A brass gear nut that drives a finger of a prosthetic hand turns in this bearing at up to 675 rpm, in grease. Taking the inner face of the case's 1 mm aluminium cover as datum, the bearing sits in a 6.6 mm hole there; the nut's journal is 5.2 mm across and 1.3 long, with a small radius at its root, and the nut's toothed shoulder stands 0.4 mm off the cover at most and needs a little end play. A neighbouring gear's teeth pass 3.2 mm from the axis, 0.3 mm above the cover; the load is 15 N sideways, and up to 100 N down on the bearing when an opening finger is blocked. The yearly need is 120.

Sideways load is small, but a blocked finger presses the nut down, so the bearing needs a thrust face as well as a bore. A flanged bush in phosphor bronze gives both, though bronze on brass is a soft pairing that relies on its grease and needs a wear test. It is turned from bar and reamed.

The flange is 0.25 mm thick, which leaves the nut 0.15 mm of end play and the neighbouring teeth 0.05 mm of clearance. At 0.3 mm it would fill the whole space under these teeth, which reach 0.6 mm in over it and could rub. It is 7.6 mm across, and the nut's toothed face covers about 13 mm² of it: 100 N is 8 MPa. The body is 1 mm long, flush with the cover, and 0.03 mm over the hole for a press fit, with a chamfer to lead it in. The bore has 0.05 mm of play as reamed; the press fit closes it by about 0.02 mm, which leaves the journal about 0.03 mm. Its mouth is chamfered 0.2 mm, so the nut seats on the flange and not on the radius at its journal's root.

CAD program (FreeCAD, mm):

```python
"""Rod bush."""

import FreeCAD as App
import Part
from FreeCAD import Vector

LEAD_IN = 0.3
COVER_T = 1
NUT_JOURNAL_D = 5.2
BUSH_D, BUSH_FLANGE_D, BUSH_FLANGE_T = 6.6, 7.6, 0.25  # the neighbouring gear's teeth pass 0.05 above the flange
BORE_CHAMFER = 0.2  # a flanged bush clears the radius at the root of its journal
RUN, PRESS = 0.05, 0.03  # play of a journal, interference in metal
journal = NUT_JOURNAL_D
outside = BUSH_D + PRESS
length = COVER_T
flange = BUSH_FLANGE_D
flange_t = BUSH_FLANGE_T

bush = Part.makeCylinder(flange / 2, flange_t)
bush = bush.fuse(Part.makeCylinder(outside / 2, length, Vector(0, 0, -length))).removeSplitter()
bush = bush.makeChamfer(LEAD_IN, [e for e in bush.Edges if e.CenterOfMass.z < -length + 1e-4])

bore = (journal + RUN) / 2
bush = bush.cut(Part.makeCylinder(bore, length + flange_t + 2, Vector(0, 0, -length - 1)))
bush = bush.cut(Part.makeCone(bore, bore + BORE_CHAMFER, BORE_CHAMFER, Vector(0, 0, flange_t - BORE_CHAMFER)))

result = bush
Part.show(result)
```
